This part joins the platen's support arm to the head beam of a bench screen printing press, and lets the printer shift the platen sideways.

Positions are from the beam's axis, seen from the front:

- The beam, a steel tube 60 mm wide and 30 mm high, ends against the part's rear face.
- The arm's flange, 90 x 102 mm, lies against the front face. Its middle is 2 mm below the beam's axis.
- Four M8 bolts hold the flange, 45 mm apart across and 70 mm in height. Their heads sit behind the part on 21 mm washers.
- With the bolts loosened the flange must slide at least 35 mm to either side.
- The squeegee's force and the platen's weight pull the upper two bolts forwards with 1,050 N in all.
- The screen's arm passes 70 mm above the beam's axis.

Needed: 8,000 a year, for indoor use.

Sliding and clamping by the same four bolts calls for two level slots, 70 mm apart. Each is 132 mm long and 10 mm wide: 45 mm between bolts, 8 mm for the bolt and 39.5 mm of travel each way. The washers clear the beam by at least 7 mm, so the heads can travel behind the plate.

The plate measures 160 x 102 mm, which leaves 14 mm beyond the slots' ends and an 11 mm strip above the upper one. That strip is the weak place. If it takes half the pull, 262 N at each bolt, and is held at both ends, it bends with up to 8.4 N m and bears about 180 MPa at 5 mm thickness. I therefore choose S355, which keeps a factor of nearly two.

A compound die cuts slots and outline together; the slots are twice as wide as the plate is thick, which suits the punches. The plate is welded to the beam and powder-coated.

The model, in CadQuery:

```python
"""Front plate.

The origin is the middle of the rear face, 2 mm below the beam's axis; y points up and z forwards, away from the beam.
"""

import cadquery as cq

THICK = 5
FRONT_W, FRONT_H, FRONT_R = 160, 102, 20
SIDE_SLOT_L, SIDE_SLOT_W = 132, 10
FLANGE_BOLTS = (45, 70)  # across and high


result = (
    cq.Workplane("XY")
    .box(FRONT_W, FRONT_H, THICK, centered=(True, True, False))
    .edges("|Z")
    .fillet(FRONT_R)
    .faces(">Z")
    .workplane(origin=(0, 0, THICK))
    .rarray(1, FLANGE_BOLTS[1], 1, 2)
    .slot2D(SIDE_SLOT_L, SIDE_SLOT_W)
    .cutThruAll()
)
```
